This is the outer half of a folding arm that presses a pulley on a power line and also carries a camera. All positions are from the knee's axis, outward, and every bolt is parallel to that axis.

At 0 an M6 knee bolt passes through a 28 mm hub. At 47 a hardened 6 m6 pin is pressed in as the straight-arm stop and takes 350 N. Clamped blocks sit at 182 (the folding actuator) and 297 (the camera), each with M3 bolts 8 mm either side of its middle. Ring clamps for the pulley's head sit at 414 and 444, 9.5 mm wide, with one M4 bolt each. Hub, blocks and rings are all bored 19.15 mm. The pulley pushes 50 N square to the arm at 457. When the arm is driven straight onto its stop, the actuator pushes with up to 500 N, almost along the tube and 38 mm beside its middle. We build five a year.

Everything slides on and is pinned, so this is a straight tube with a row of cross holes: 19.05 mm 6061, sawn, drilled and reamed in one jig so that the holes stay parallel.

Bending peaks at the actuator's block, as the arm is driven onto its stop: 500 N x 38 mm = 19 N m. The pulley gives less there, 50 N x 275 mm = 13.8 N m. Over 466 mm³ the 19 N m make 41 MPa, which 6061 bears easily. The holes are parallel to the knee's axis, so they sit on the neutral line of that bending.

I take a 2.4 mm wall for the stop pin, which then has 4.8 mm of metal to grip; 350 N bears on it with 12 MPa. Its hole is reamed to 5.98 mm for the press fit. The others are clearance holes: 6.1 at the knee, 3.4 at the blocks and 4.5 at the rings.

The tube starts 15 mm behind the knee, just past the hub, and ends 3 mm beyond the last ring, 467 mm in all.

The part in build123d (millimetres):

```python
"""Camera tube; x runs from its inner end, so the knee's axis is at x = 15."""

from build123d import *

CLEAR = {2.5: 2.9, 3: 3.4, 4: 4.5, 5: 5.5, 6: 6.6}
KNEE_HOLE = 6.1
KNEE_STOP_AT = 47
KNEE_STOP = (6, 70)
PIN_TIGHT = 0.02
PERCH_TUBE_D = 19.05
PERCH_TUBE_WALL = 2.4
PERCH_TUBE_TAIL = 15
PERCH_TUBE_L = 467
TUBE_BLOCK_BOLT = 8
EYE_BLOCK_AT, CAMERA_BLOCK_AT = 182, 297
HEAD_CLAMPS_AT = (414, 444)
DOWN = (Align.CENTER, Align.CENTER, Align.MAX)


def shifted(points, dx, dy=0):
    return [(x + dx, y + dy) for x, y in points]


def holes(points, d, depth=None, face=Location()):
    """Holes into a face; without a depth they go right through."""
    with Locations(*[face * Pos(*point) for point in points]):
        Cylinder(d / 2, depth or 400, align=DOWN if depth else Align.CENTER, mode=Mode.SUBTRACT)


def round_tube(d, wall, length, cross_holes=()):
    """A tube along x with holes along z: (place, diameter)."""
    with BuildPart() as tube:
        with BuildSketch(Plane.YZ):
            Circle(d / 2)
            Circle(d / 2 - wall, mode=Mode.SUBTRACT)
        extrude(amount=length)
        for place, size in cross_holes:
            holes([(place, 0)], size)
    return tube.part


blocks = [EYE_BLOCK_AT, CAMERA_BLOCK_AT]

bolts = [(x + side * TUBE_BLOCK_BOLT, CLEAR[3]) for x in blocks for side in (-1, 1)] + [(x, CLEAR[4]) for x in HEAD_CLAMPS_AT]

result = round_tube(PERCH_TUBE_D, PERCH_TUBE_WALL, PERCH_TUBE_L, shifted([(0, KNEE_HOLE), (KNEE_STOP_AT, KNEE_STOP[0] - PIN_TIGHT), *bolts], PERCH_TUBE_TAIL))
```
